We need the fixed base of a floor-standing robot arm, 1,000 a year. Heights are from its underside, x and y from the vertical turning axis, x forward.

- Floor plate below: four M16 threads on a 290 mm square; 10 mm dowels at (84, 162) and (−84, −162).
- Reducer above: its fixed 170 mm flange sits at height 124, with twelve M12 threads on a 136 mm circle, facing down. Its turning case is 204 mm wide down to height 132, and 254 mm, with its screws, above 154.
- Turret: underside at 186. Its 20 mm stop pin sweeps at radius 139, down to 169.
- A 45 mm cable pipe runs down the middle.
- Connector panel: 198 × 120 mm, upright, centred at x −183, height 76.
- Stop rod: 20 mm, along y at x −144, height 153; slider and buffers need 205 mm between end walls, which take 32 kN.

A hard-stop hit tilts the base with 9,400 N m. Wiring inside must stay dry when hosed.

This piece never moves, so weight costs little and stiffness counts. I choose iron, sand cast on one core and milled from both ends, the rear and one side.

The foot is 350 mm square and 27 mm thick. Tilting about its far edge, two screws at 320 mm share the load: 9,400 / (2 × 0.32) = 14.7 kN each, well within what an M16 screw holds.

A floor 16 mm thick, from height 108 to 124, carries the reducer's flange and splits the casting in two. Above it is an open cup, 302 mm wide where the stop pin sweeps. An 8 mm weep hole drains it. Below is the wiring bay, reached from underneath and closed by a tray. The O-ring under the reducer's flange lies inside the circle of twelve screw holes, so by itself it leaves only bare metal faces between these and the water in the cup. I therefore have the flange's seat degreased and given an unbroken bead of anaerobic flange sealant, on the 10 mm between the holes and the 170 mm edge, before the flange is screwed down. The bead is laid afresh whenever the reducer has been off.

At the rear the skirt grows into a box with a flat face for the connector panel. Its top holds the stop's pocket. The end walls are about 20 mm thick and bored for the rod, which is drawn out sideways.

The model, in build123d:

```python
"""Base."""

import math
from collections import namedtuple
from functools import cache
from build123d import *

X, Y, Z = Vector(1, 0, 0), Vector(0, 1, 0), Vector(0, 0, 1)
UP = (Align.CENTER, Align.CENTER, Align.MIN)
DOWN = (Align.CENTER, Align.CENTER, Align.MAX)
Bolts = namedtuple("Bolts", "spots way size grip length kind through", defaults=["ISO4762", 0])
Seat = namedtuple("Seat", "at way d height cored fit", defaults=[0, False])
Flat = namedtuple("Flat", "frame circles height band")
Port = namedtuple("Port", "at way d depth")
Gland = namedtuple("Gland", "at way d cord", defaults=[2])
Round = namedtuple("Round", "outside inside grooves leads", defaults=[(), (), ()])
Clip = namedtuple("Clip", "at way toward d post")
Slot = namedtuple("Slot", "start end way d height")
Cycloid = namedtuple("Cycloid", "flange flange_h body pilot_h out carrier case_pcd case_bolt out_pcd out_bolt bore")


def polar(r, angle):
    return r * math.cos(math.radians(angle)), r * math.sin(math.radians(angle))


def ring(z, pcd, count, start=0.0, skip=()):
    return [Vector(*polar(pcd / 2, start + k * 360 / count), z) for k in range(count) if k not in skip]


def corners(x0, x1, y0, y1, r):
    return [(x1 - r, y0 + r, r), (x1 - r, y1 - r, r), (x0 + r, y1 - r, r), (x0 + r, y0 + r, r)]


def grown(circles, by):
    return [(x, y, r + by) for x, y, r in circles]


def radial(r, angle, z):
    return Vector(*polar(r, angle), z)


def overall(shape):
    return shape.outside[-1][1]


def point(frame, *at):
    return (frame * Pos(*at)).position


def heading(frame, way):
    return point(frame, way) - frame.position


def placed(frame, feature):
    """Bolts, a seat, a gland, a port or a slot, carried into another frame."""
    where = {name: point(frame, getattr(feature, name)) for name in ("at", "start", "end") if name in feature._fields}
    return feature._replace(way=heading(frame, feature.way), **(where or {"spots": [point(frame, p) for p in feature.spots]}))


PITCH = {3: 0.5, 4: 0.7, 5: 0.8, 6: 1, 8: 1.25, 10: 1.5, 12: 1.75, 16: 2}
CLEARANCE = {3: 3.4, 4: 4.5, 5: 5.5, 6: 6.6, 8: 9, 10: 11, 12: 13.5, 16: 18}
O_RING_GROOVE = {1.5: (1.2, 2), 2: (1.6, 3)}  # by cord: depth and width, for 20 % squeeze
STOCK = 3
BORE_STOCK = 8
DRAFT = 2
LEAD_IN = 0.5
DRILL_POINT = 140
HSS_POINT = 118
COUNTERBORE = 11
GASKET_GAP = 0.8
PRINT = 30  # length of core prints
OVERRUN = {1: 1, 2: 1, 3: 0.5}  # degrees from the controller's limit to the hard stop
BUFFER_1 = Round([(24, 57), (28, 60)], [(21, 57), (20, 60)])  # 32 kN over 38 mm
STOP_PIN_D = 20
NOTCH_W, NOTCH_L = 6, 8  # a 6 mm gauge drops into the notches on both rims of a joint at its zero
REDUCER_1 = Cycloid(254, 22, 204, 10, 62, 170, 230, 10, 136, 12, 50)
REDUCER_3 = Cycloid(176, 18, 140, 9, 51, 120, 160, 6, 96, 8, 50)
PIPE_D = 45
PIPE_FLANGE_H = 5
PIPE_PCD = 60


def sunk(gland):
    return O_RING_GROOVE[gland.cord][0]


def recess(gland, cored=0):
    """An O-ring's seat round a spigot, closed by the spigot's flange."""
    return Seat(gland.at - gland.way * sunk(gland), gland.way, gland.d + 2 * O_RING_GROOVE[gland.cord][1], sunk(gland), cored)


def carrier_gland(unit):
    return Gland(Z * unit.out, -Z, 65 if unit is REDUCER_3 else 85)


def carrier_recess(unit, cored=0):
    """Its wall centres the O-ring under the carrier."""
    gland = carrier_gland(unit)
    return recess(gland, cored)._replace(d=gland.d + 2 * gland.cord)


def pipe_gland(unit, wall):
    return Gland(Z * (unit.out + wall), Z, PIPE_D)


def carrier_bolts(unit, wall):
    return Bolts(ring(unit.out, unit.out_pcd, 12, 15), Z, unit.out_bolt, wall, 35 if unit.out_bolt == 12 else 30)


def pipe_bolts(unit, wall):
    return Bolts(ring(unit.out + wall, PIPE_PCD, 3), Z, 4, PIPE_FLANGE_H, 12)


def tangent_angle(a, b):
    """The way that an outline looks on the straight from one circle to the next."""
    return math.degrees(math.atan2(b[1] - a[1], b[0] - a[0]) - math.acos((a[2] - b[2]) / math.dist(a[:2], b[:2])))


def zero_notch(rim, angle, z, way):
    """In a joint's rim, whose face lies at z and looks that way."""
    return Slot(*[radial(r, angle, z) - way * NOTCH_L for r in (rim + 9, rim)], way, NOTCH_W, NOTCH_L)


def clip_bolts(clip, through=0):
    """The thread under a clip or its post."""
    return Bolts([clip.at], clip.way, 5, CLIP_TAB, 8, "ISO4762", through)


CLIP_TAB = 2
POST = 40
THICK_CLIP = 15
THIN_CLIP = 9
PLATE_H = 20
FOOT, FOOT_H, FOOT_CORNER, FOOT_PITCH, FOOT_SPOT_FACE = 350, 27, 35, 290, 36
BASE_R, BASE_TOP_R, BASE_H, BASE_WALL = 166, 158, 184, 13
BASE_FLOOR = 16  # under the carrier
REDUCER_1_AT = Pos(0, 0, BASE_H + 2) * Rot(180, 0, 0)
CARRIER_1_Z = BASE_H + 2 - REDUCER_1.out
SKIRT_H, SKIRT_STEP = 100, 4  # the ledge round the base
BOSS_ANGLE, BOSS, BOSS_H = 24, corners(152, 176, -14, 14, 6), 116  # cast pad beside the front
BOX_X, BOX_HALF, BOX_H, BOX_WALL = -183, 123, 181, 14  # connector box
PAD_Y, PAD_HALF, PAD_H = -168, 50, 180  # inspection pad
TRAY_D, TRAY_H, TRAY_Z = 330, 5, 9
PANEL_AT = Plane((BOX_X, 0, 76), x_dir=-Y, z_dir=-X).location
PANEL_H = 5
HATCH_AT = Plane((0, PAD_Y, 152), x_dir=X, z_dir=-Y).location
HATCH_H = 5
FOOT_BOLTS = Bolts(ring(0, FOOT_PITCH * math.sqrt(2), 4, 45), Z, 16, 23, 45, "ISO4762", PLATE_H)
FOOT_DOWELS = [Port(Vector(side * 84, side * 162, 0), -Z, 10, FOOT_H + 1) for side in (1, -1)]
LIFTING_THREADS = Bolts([Vector(x, y, FOOT_H - 2) for x in (-114, 114) for y in (-157, 157)], Z, 10, 0, 17, "DIN580", FOOT_H - 2)  # for four M10 transport eyes of 230 kg each
DATUM_HALF, DATUM_H, DATUM_SIDES = 42, 20, [Rot(0, 0, angle) for angle in (0, -90)]  # two machined pads on the foot's edge
DATUM_SLOTS = [placed(side, Slot(*[Vector(FOOT / 2 + 11, y, DATUM_H + 1) for y in (-DATUM_HALF - 14, DATUM_HALF + 14)], -Z, 20, DATUM_H + 1)) for side in DATUM_SIDES]
STOP_1_R, PIN_WAY_FLOOR, STOP_1_FLOOR = 139, 167, 137
STOP_1_AT = Plane((-144, 0, 153), x_dir=Z, z_dir=Y).location  # the rod's middle
SLIDER_BAR = 30
ROD_D = 20
SLIDER_TRAVEL = round((SLIDER_BAR + STOP_PIN_D) / 2 + polar(STOP_1_R, OVERRUN[1])[1], 1)
POCKET_HALF = SLIDER_TRAVEL + SLIDER_BAR / 2 + overall(BUFFER_1)
STOP_POCKET = Flat(Pos(0, 0, STOP_1_FLOOR), corners(BOX_X + 8, -119, -POCKET_HALF, POCKET_HALF, 10.5), BOX_H - STOP_1_FLOOR, 28)
STOP_ROD = Round([(ROD_D - 0.1, 2 * BOX_HALF - 2)])
ROD_HOLES = [placed(STOP_1_AT, Port(way * BOX_HALF, way, ROD_D, BOX_HALF - POCKET_HALF + 7)) for way in (Z, -Z)]
ROD_SET_SCREW = Bolts([point(STOP_1_AT, STOP_ROD.outside[0][0] / 2 + 16, 0, BOX_HALF - 9)], Z, 6, 0, 16, "ISO4026")
ROD_THREAD = ROD_SET_SCREW._replace(spots=[Vector(STOP_1_AT.position.X, BOX_HALF - 9, BOX_H)], through=19)
LID_CORNERS, LID_H = corners(BOX_X, -119, 1 - BOX_HALF, BOX_HALF - 1, 8), 2
LID_BOLTS = Bolts([Vector(x, y, BOX_H) for x, y, _ in LID_CORNERS], Z, 4, LID_H, 10, "ISO7380")
CEILING = CARRIER_1_Z - BASE_FLOOR  # of the wiring bay
TRAY_BOLTS = Bolts(ring(TRAY_Z + GASKET_GAP, 318, 8, 22.5), -Z, 4, TRAY_H + GASKET_GAP, 12, "ISO7380")
PANEL_BOLTS = Bolts([Vector(x, y) for x in (-82, 0, 82) for y in (-53, 53)], Z, 5, PANEL_H + GASKET_GAP, 12)
HATCH_BOLTS = Bolts([Vector(x, 0) for x in (-35, 35)], Z, 5, HATCH_H, 12)
BASE_SEATS = [Seat(Z * (TRAY_Z + GASKET_GAP), -Z, TRAY_D + 2, TRAY_Z + GASKET_GAP, 2 * (BASE_R - BASE_WALL) - 2),
              Seat(Z * CEILING, -Z, 284, STOCK, PIPE_D - BORE_STOCK),
              Seat(Z * BASE_H, Z, 2 * BASE_TOP_R + 22, STOCK, 2 * (BASE_TOP_R - BASE_WALL) - 2),
              Seat(Z * PIN_WAY_FLOOR, Z, 2 * STOP_1_R + STOP_PIN_D + 4, BASE_H - PIN_WAY_FLOOR, 2 * (BASE_TOP_R - BASE_WALL) - 4),
              Seat(Z * CARRIER_1_Z, Z, REDUCER_1.carrier, 4, PIPE_D - BORE_STOCK, True),  # gets flange sealant outside the screw holes, against water in the cup
              Seat(Z * CEILING, Z, PIPE_D, BASE_FLOOR - sunk(carrier_gland(REDUCER_1)), PIPE_D - BORE_STOCK, True),
              *[placed(REDUCER_1_AT, s) for s in (carrier_recess(REDUCER_1, PIPE_D - BORE_STOCK), recess(pipe_gland(REDUCER_1, BASE_FLOOR), PIPE_D))],
              *[Seat(p, Z, 26, FOOT_H - p.Z) for p in LIFTING_THREADS.spots]]
SIGHT_HOLE = placed(HATCH_AT, Port(Z * 0, Z, 25, 30))
WEEP_HOLE = Port(radial(BASE_TOP_R + 2, -50, CARRIER_1_Z + 8.5), radial(1, -50, 0), 8, 25)  # drains the reducer's cup
OPEN_HOLES, MOUTH_CHAMFER = [*ROD_HOLES, WEEP_HOLE], 1  # a finger can reach these, so they are countersunk
BASE_DRAIN = Port(radial(BASE_TOP_R + 2, 60, CEILING + 7.5), radial(1, 60, 0), 12, 123)  # old grease leaves under the reducer
BASE_DRAIN_MOUTH = Port(radial(37, 60, CARRIER_1_Z), Z, 6, 7)
BASE_SLOTS = [*DATUM_SLOTS, zero_notch(BASE_TOP_R, 45, BASE_H, Z)]
BASE_FLATS = [Flat(Rot(180, 0, 0), grown(corners(-FOOT / 2 - 12, FOOT / 2, -FOOT / 2, FOOT / 2, FOOT_CORNER), 8), STOCK + 1, 110),
              Flat(Pos(0, 0, BOX_H), corners(BOX_X - 20, -96, -BOX_HALF - 20, BOX_HALF + 20, 30), BASE_H + STOCK - BOX_H, 53),
              Flat(PANEL_AT, corners(-140, 140, -100, 130, 30), STOCK + 5, 90),
              Flat(HATCH_AT, corners(-66, 66, -28, 46, 12), STOCK + 1, 37)]
BOARD_H = 1.6
BOARD_POST = 12
BOARD_AT = Rot(0, 0, 70) * Pos(-108, 0, CEILING - BOARD_POST) * Rot(180, 0, 0)
BOARD_BOLTS = Bolts([Vector(x, y) for x in (-23, 23) for y in (-40, 40)], Z, 3, BOARD_H, 6)
BASE_CLIPS = [Clip(point(Rot(0, 0, angle), 88, d / 2 + 9, CEILING), -Z, radial(1, angle - 90, 0), d, POST) for angle, d in ((190, THICK_CLIP), (160, THIN_CLIP), (132, THIN_CLIP))]
BASE_EARTHS = [Bolts([radial(124, angle, CEILING)], -Z, 5, 1, 8) for angle in (122, 106)]


def hull(circles, z=0.0):
    """The outline round circles that are listed anticlockwise: arcs and tangents. A circle of negative radius presses it in from outside."""
    if len(circles) == 1:
        return Wire.make_circle(circles[0][2], Plane((*circles[0][:2], z)))
    normals = [tangent_angle(a, b) for a, b in zip(circles, [*circles[1:], circles[0]])]

    def on(k, angle):
        x, y, r = circles[k % len(circles)]
        return Vector(x, y, z) + Vector(*polar(r, angle))

    edges = []
    for k, end in enumerate(normals):
        start = normals[k - 1]
        sweep = (end - start) % math.copysign(360, circles[k][2])
        edges += [Edge.make_three_point_arc(on(k, start), on(k, start + sweep / 2), on(k, end)), Edge.make_line(on(k, end), on(k + 1, end))]
    return Wire(edges)


def slab(circles, z0, z1, draft=0.0):
    """An outline drawn from z0 to z1, narrowing by its draft."""
    if not draft:
        return Solid.extrude(Face(hull(circles, z0)), Z * (z1 - z0))
    return Solid.make_loft([hull(circles, z0), hull(grown(circles, -abs(z1 - z0) * math.tan(math.radians(draft))), z1)], ruled=True)


def spun(*profile):
    """A solid of revolution about z through points (r, z)."""
    return Solid.revolve(Face(Wire.make_polygon([(r, 0, z) for r, z in profile])), 360, Axis.Z)


def facing(at, way):
    return Plane(at, z_dir=way).location


def thread_depths(bolts):
    """Depth of the thread and of the drilled hole under it."""
    pitch = PITCH[bolts.size]
    thread = bolts.through + 2 * pitch if bolts.through else bolts.length - bolts.grip + 2 * pitch
    return thread, thread + 2 * pitch


def drill(spots, way, d, depth, angle=DRILL_POINT):
    tip = d / 2 / math.tan(math.radians(angle / 2))
    add([facing(p, way) * spun((0, 1), (d / 2, 1), (d / 2, -depth), (0, -depth - tip)) for p in spots], mode=Mode.SUBTRACT)


def tap(*joints):
    holes = []
    for bolts in joints:
        thread, depth = thread_depths(bolts)
        r, core = bolts.size / 2, (bolts.size - PITCH[bolts.size]) / 2
        hole = spun((0, 0.5), (r, 0.5), (r, -thread), (core, -thread), (core, -depth), (0, -depth - core / math.tan(math.radians(DRILL_POINT / 2))))
        holes += [facing(p, bolts.way) * hole for p in bolts.spots]
    add(holes, mode=Mode.SUBTRACT)


def clear(*joints):
    for bolts in joints:
        with Locations(*[facing(p - bolts.way, bolts.way) for p in bolts.spots]):
            Cylinder(CLEARANCE[bolts.size] / 2, bolts.grip + 2, align=UP, mode=Mode.SUBTRACT)


def counterbore(bolts, height, d=COUNTERBORE):
    with Locations(*[facing(p + bolts.way * bolts.grip, bolts.way) for p in bolts.spots]):
        Cylinder(d / 2, height, align=UP, mode=Mode.SUBTRACT)


def bore(*seats):
    for seat in seats:
        r, h = seat.d / 2, seat.height
        mouth = [(r, h - LEAD_IN), (r + LEAD_IN, h)] if seat.fit else [(r, h)]
        add(facing(seat.at, seat.way) * spun((0, 0), (r, 0), *mouth, (0, h)), mode=Mode.SUBTRACT)


def skim(*flats):
    for flat in flats:
        add(flat.frame * slab(flat.circles, 0, flat.height), mode=Mode.SUBTRACT)


def slot(*slots):
    for cut in slots:
        ends = [(x, 0, cut.d / 2) for x in (0, (cut.end - cut.start).length)]
        add(Plane(cut.start, x_dir=cut.end - cut.start, z_dir=cut.way).location * slab(ends, 0, cut.height), mode=Mode.SUBTRACT)


def port_thread(port):
    return Bolts([port.at], port.way, port.d, 0, port.d)


def grease_way(*ports):
    for port in ports:
        drill([port.at], port.way, port.d - PITCH[port.d], port.depth, HSS_POINT)
        with Locations(facing(port.at + port.way, port.way)):
            Cylinder(port.d / 2, thread_depths(port_thread(port))[0] + 1, align=DOWN, mode=Mode.SUBTRACT)


@cache
def base_outside():
    top, cup, skirt = BASE_H + STOCK, BASE_TOP_R - BASE_WALL, BASE_R - 1.5
    with BuildPart() as base:
        with BuildSketch(Plane.XY.offset(-STOCK)):
            RectangleRounded(FOOT, FOOT, FOOT_CORNER)
        extrude(amount=FOOT_H + STOCK, taper=DRAFT)
        fillet(base.edges().group_by(Axis.Z)[-1], 3)
        add(spun((0, 0), (BASE_R + 4, 0), (BASE_R + 4, FOOT_H), (BASE_R, FOOT_H + 4), (skirt, SKIRT_H), (skirt - SKIRT_STEP, SKIRT_H + 2), (BASE_TOP_R, top),
                 (cup, top), (cup - 2, CARRIER_1_Z + 8), (cup - 6, CARRIER_1_Z + 4), (0, CARRIER_1_Z + 4)))
        with BuildPart(mode=Mode.PRIVATE) as box:
            add(slab(corners(BOX_X - STOCK - 2.8, -80, -BOX_HALF - 3, BOX_HALF + 3, 12), -STOCK, top, 1.2))
            add(slab(corners(-PAD_HALF - 3, PAD_HALF + 3, PAD_Y - 6, -140, 7), FOOT_H - 6, PAD_H, 1.2))
            with Locations((0, 0, CARRIER_1_Z)):
                Cylinder(cup + 4, BASE_H, align=UP, mode=Mode.SUBTRACT)
        add(box.part)
        add([side * slab(corners(FOOT / 2 - 12, FOOT / 2 + STOCK + 1, -DATUM_HALF, DATUM_HALF, 2), -STOCK, DATUM_H, DRAFT) for side in DATUM_SIDES])
        add(Rot(0, 0, BOSS_ANGLE) * slab(BOSS, FOOT_H - 6, BOSS_H, DRAFT))
        add(slab(grown(STOP_POCKET.circles, -2), CARRIER_1_Z, STOP_1_FLOOR + STOCK, DRAFT))  # the floor that keeps the slider upright
        add(slab(grown(STOP_POCKET.circles, -2.5), top + 1, STOP_1_FLOOR + STOCK, DRAFT), mode=Mode.SUBTRACT)
    return base.part


@cache
def base_core():
    room, ceiling, stem = BASE_R - BASE_WALL, CARRIER_1_Z - BASE_FLOOR - STOCK, (PIPE_D - BORE_STOCK) / 2
    with BuildPart() as core:
        add(spun((0, -PRINT), (room - 2, -PRINT), (room, -STOCK), (room - 3, ceiling - 8), (room - 11, ceiling), (stem + 1, ceiling), (stem, CARRIER_1_Z + PRINT), (0, CARRIER_1_Z + PRINT)))
        add(PANEL_AT * slab(corners(-83, 83, -44, 44, 10), -70, STOCK + 6))
        add(PANEL_AT * slab(corners(BOX_WALL - BOX_HALF, BOX_HALF - BOX_WALL, -44, 44, 10), -70, -BOX_WALL))
        with BuildPart(mode=Mode.PRIVATE) as tail:
            add(slab(corners(BOX_X - PRINT - 10, BOX_X + 6, -92, 92, 8), -STOCK, CARRIER_1_Z, DRAFT))
            add(base_outside(), mode=Mode.SUBTRACT)
        add(tail.part)
    return core.part


BASE_TAPPED = [placed(PANEL_AT, PANEL_BOLTS), placed(HATCH_AT, HATCH_BOLTS), placed(BOARD_AT * Pos(0, 0, -BOARD_POST), BOARD_BOLTS), *map(clip_bolts, BASE_CLIPS), *BASE_EARTHS,
               LID_BOLTS, ROD_THREAD, LIFTING_THREADS, TRAY_BOLTS, placed(REDUCER_1_AT, pipe_bolts(REDUCER_1, BASE_FLOOR))]
BASE_CLEARED = [FOOT_BOLTS, placed(REDUCER_1_AT, carrier_bolts(REDUCER_1, BASE_FLOOR))]

with BuildPart() as base:
    add(base_outside())
    add(base_core(), mode=Mode.SUBTRACT)
    skim(*BASE_FLATS, STOP_POCKET)
    bore(*BASE_SEATS)
    tap(*BASE_TAPPED)
    clear(*BASE_CLEARED)
    counterbore(FOOT_BOLTS, FOOT_H - FOOT_BOLTS.grip, FOOT_SPOT_FACE)
    slot(*BASE_SLOTS)
    grease_way(BASE_DRAIN)
    for hole in (*FOOT_DOWELS, *OPEN_HOLES, SIGHT_HOLE, BASE_DRAIN_MOUTH):
        drill([hole.at], hole.way, hole.d, hole.depth)
    for hole in OPEN_HOLES:
        drill([hole.at], hole.way, hole.d + 2 * MOUTH_CHAMFER, 0, 90)

result = base.part
```
